The pump handle of a jack comes in two pieces. This is the one that enters the pump's socket; it also works the release screw.

1. The socket has a 25 mm bore, 77 mm long. The lever's fulcrum is 12 mm in front of the socket's back end and 65 mm behind its mouth.
2. The other piece is a 19 mm tube that plugs 45 mm into this one. A 6 mm spring button locks it, 27 mm from this part's end.
3. The hand presses with up to 400 N, 175 mm beyond that end, and must be at least 430 mm from the fulcrum.
4. The release screw has a 13.5 mm hub with two opposite ears, 26 mm across, 5 mm wide and 4.5 mm thick. This part must turn it by a twist of the hand.
5. It must stow within 320 mm.
6. Outdoor use; 100,000 a year.

Stock tube of 24 x 2 mm fits both neighbours: 24 mm slides into the 25 mm socket, and the 20 mm bore takes the 19 mm tube. With its end level with the socket's back, a length of 275 mm puts the hand 275 + 175 - 12 = 438 mm from the fulcrum.

Bending is greatest at the socket's mouth, 373 mm from the hand: 400 x 373 / 703 mm³ = 212 MPa. Cold-drawn C45 carries that without hardening.

The socket end doubles as the key for the release screw. Two opposite slots, 8 mm wide and 10 mm deep, drop over the ears while the hub enters the bore. They widen to 11 mm at the mouth so that the user finds the ears easily, and their round bottoms avoid sharp corners.

A 6.5 mm hole in one wall, 27 mm from the other end, takes the button. The tube is sawn, notched, drilled and painted.

The model, in OpenSCAD:

```openscad
// Outer handle tube. Its notched end goes into the socket, or over the release screw's ears.

$fn = 96;

OUTER_TUBE = [24, 2];
OUTER_L = 275;
OVERLAP = 45;
BUTTON_AT = 18;
NOTCH = [8, 10];
NOTCH_FLARE = 1.5;
BUTTON_HOLES = [6.3, 6.5];

eps = 0.01;

module ring(outside, inside, height) {
    difference() {
        cylinder(d = outside, h = height);
        translate([0, 0, -eps])
            cylinder(d = inside, h = height + 2 * eps);
    }
}

module handle_tube(size, length, hole, at) {
    d = size[0];
    wall = size[1];
    difference() {
        ring(d, d - 2 * wall, length);
        // for the snap button
        translate([0, 0, at])
            rotate([-90, 0, 0])
                cylinder(d = hole, h = d);
    }
}

width = NOTCH[0];
depth = NOTCH[1];

module slot() {
    hull()
        for (side = [-1, 1])
            translate([0, side * (depth - width / 2)])
                circle(d = width);
}

module flare() {
    circle(d = width + 2 * NOTCH_FLARE, $fn = 4);
}

difference() {
    handle_tube(OUTER_TUBE, OUTER_L, BUTTON_HOLES[1], OVERLAP - BUTTON_AT);
    translate([0, 0, OUTER_L])
        rotate([90, 0, 0])
            linear_extrude(height = 2 * OUTER_TUBE[0], center = true)
                union() {
                    slot();
                    flare();
                }
}
```
